- Links a tipping garden trailer's axle to a mower hitch and carries the bin's latch. Outdoors; 3,000 a year.
- Datum: axle centre. Positions are mm ahead / above.
- Axle: 15.875 mm bar. The opening round it is 67.6 wide and reaches 28 up and down. Behind the axle, stay within 37 of its centre.
- Bin's foot: 25 long, centred at 500, resting at height 22. It presses or lifts with 860 N and may slide back 8 at most.
- Latch lever: 6 thick, on the centre line, pivot at 504 / −5. An 18 mm sleeve enters from one side; an M8 bolt leaves by the other. The lever rises through the top between 502 and 570, and its tail stops upward at 448 / 19.
- Spring loop, 1.8 wire: hooks over the top near 577.
- Upper hitch jaw: M8 screws at 948 and 984, height 22.
- 12 mm hitch pin at 1,060: 700 N pull, 400 N lift.

The lever and spring need room inside and a way in, so this is a channel open downward, 66 wide and 47 deep. It is 3 mm S355, ordered as cold-forming S355MC for its 3 mm bends, laser cut, bent on the brake and powder coated.

With 860 N on the foot the bending moment is about 227 N·m. At the pivot holes, the channel's weakest section, that gives about 90 MPa.

The axle holes are 16.5 mm, because they must line up across two bends. One wall has an 18.5 mm hole for the sleeve, the other 8.5 for the bolt. An 8 mm slot passes the lever, and its rear end stops it. A lug bent up from the top stands 6.5 mm behind the foot and limits its slide.

Toward the hitch the walls taper away and leave a flat nose as the lower jaw. Under 400 N of lift it sees 400 × 40 / 81 mm³, about 200 MPa.

CAD program (CadQuery, mm):

```python
"""Drawbar."""

import cadquery as cq

M8_HOLE = 9
BAR_T, BAR_W, BAR_TOP, BAR_BOTTOM = 3, 66, 22, -25
BAR_TAIL, TAIL_R, AXLE_HOLE = 25, 10, 16.5
TAPER_X, TAPER_R, WALL_END_X = -930, 250, -1020
WALL_END = 7  # the walls end just clear of their bend
NOSE_X, NOSE_W, NOSE_R, NOSE_TAPER_X = -1080, 34, 4, -1040
HITCH_SCREW_X = (-984, -948)
PIN_X = -1060
PIN_HOLE = 13
LUG_X, LUG_W, LUG_TIP, LUG_L = -484, 11, 4, 17
LUG_WINDOW = (30, 15)  # long enough to pass the brake's die
PIVOT_X, PIVOT_Z, PIVOT_HOLE, SLOT_X, SLOT_W = -504, -5, 8.5, -570, 8
TOOTH_AT = 2
SLEEVE_HOLE = 18.5
EYE = 6
ANCHOR_X = -580  # the latch spring's loop goes up through a hole here and down through the slot


def both_sides(edge):
    return [*[(x, -y) for x, y in edge], *reversed(edge)]


def bar_channel():
    outside = (
        cq.Workplane("XZ")
        .polyline([
            (WALL_END_X, BAR_TOP),
            (WALL_END_X, BAR_TOP - WALL_END),
            (TAPER_X, BAR_BOTTOM),
            (BAR_TAIL, BAR_BOTTOM),
            (BAR_TAIL, BAR_TOP),
        ])
        .close()
        .extrude(BAR_W / 2, both=True)
        .edges("|Y and <Z").edges("<X").fillet(TAPER_R)
        .edges("|Y and <Z").edges(">X").fillet(TAIL_R)
        .edges("|X and >Z").fillet(2 * BAR_T)
    )
    inside = (
        cq.Workplane("XY")
        .box(BAR_TAIL - WALL_END_X, BAR_W - 2 * BAR_T, BAR_TOP - BAR_T - BAR_BOTTOM, centered=(False, True, False))
        .edges("|X and >Z").fillet(BAR_T)
        .translate((WALL_END_X, 0, BAR_BOTTOM))
    )
    holes = (
        cq.Workplane("XZ")
        .circle(AXLE_HOLE / 2)
        .moveTo(PIVOT_X, PIVOT_Z)
        .circle(PIVOT_HOLE / 2)
        .extrude(BAR_W, both=True)
    )
    return outside.cut(inside).cut(holes)


def bar_nose():
    side = [(NOSE_X, NOSE_W / 2), *[(x, BAR_W / 2 - 2 * BAR_T) for x in (NOSE_TAPER_X, WALL_END_X)]]
    return (
        cq.Workplane("XY", origin=(0, 0, BAR_TOP - BAR_T))
        .polyline(both_sides(side))
        .close()
        .extrude(BAR_T)
        .edges("|Z and <X").fillet(NOSE_R)
    )


def bar_openings():
    slot = (
        cq.Workplane("XY")
        .box(PIVOT_X + TOOTH_AT - SLOT_X, SLOT_W, BAR_T, centered=(False, True, False))
        .translate((SLOT_X, 0, BAR_TOP - BAR_T))
    )
    window = (
        cq.Workplane("XY")
        .box(*LUG_WINDOW, BAR_T, centered=(False, True, False))
        .edges("|Z").fillet(1)
        .translate((LUG_X - BAR_T / 2, 0, BAR_TOP - BAR_T))
    )
    openings = slot.union(window)
    for x, d in [(PIN_X, PIN_HOLE), (ANCHOR_X, EYE), *[(x, M8_HOLE) for x in HITCH_SCREW_X]]:
        openings = openings.union(
            cq.Workplane("XY", origin=(x, 0, BAR_TOP - BAR_T)).circle(d / 2).extrude(BAR_T)
        )
    return openings


def bar_lug():
    top = BAR_TOP + BAR_T + LUG_L
    bent = (
        cq.Workplane("XZ")
        .moveTo(LUG_X - BAR_T, BAR_TOP - BAR_T)
        .lineTo(LUG_X, BAR_TOP - BAR_T)
        .tangentArcPoint((2 * BAR_T, 2 * BAR_T))
        .lineTo(LUG_X + 2 * BAR_T, top)
        .lineTo(LUG_X + BAR_T, top)
        .lineTo(LUG_X + BAR_T, BAR_TOP + BAR_T)
        .tangentArcPoint((-BAR_T, -BAR_T))
        .lineTo(LUG_X - BAR_T, BAR_TOP)
        .close()
        .extrude(LUG_W, both=True)
    )
    side = [(LUG_W / 2, BAR_TOP - 2 * BAR_T), (LUG_W / 2, top - (LUG_L - 0.1)), (LUG_TIP / 2, top)]
    tapered = (
        cq.Workplane("YZ", origin=(LUG_X, 0, 0))
        .polyline([*side, *[(-y, z) for y, z in reversed(side)]])
        .close()
        .extrude(4 * BAR_T, both=True)
    )
    return bent.intersect(tapered)


sleeve_hole = (
    cq.Workplane("XZ", origin=(PIVOT_X, BAR_W / 2, PIVOT_Z))
    .circle(SLEEVE_HOLE / 2)
    .extrude(5)
)

bar = (
    bar_channel()
    .union(bar_nose())
    .cut(bar_openings())
    .cut(sleeve_hole)
    .union(bar_lug())
)

result = bar
```
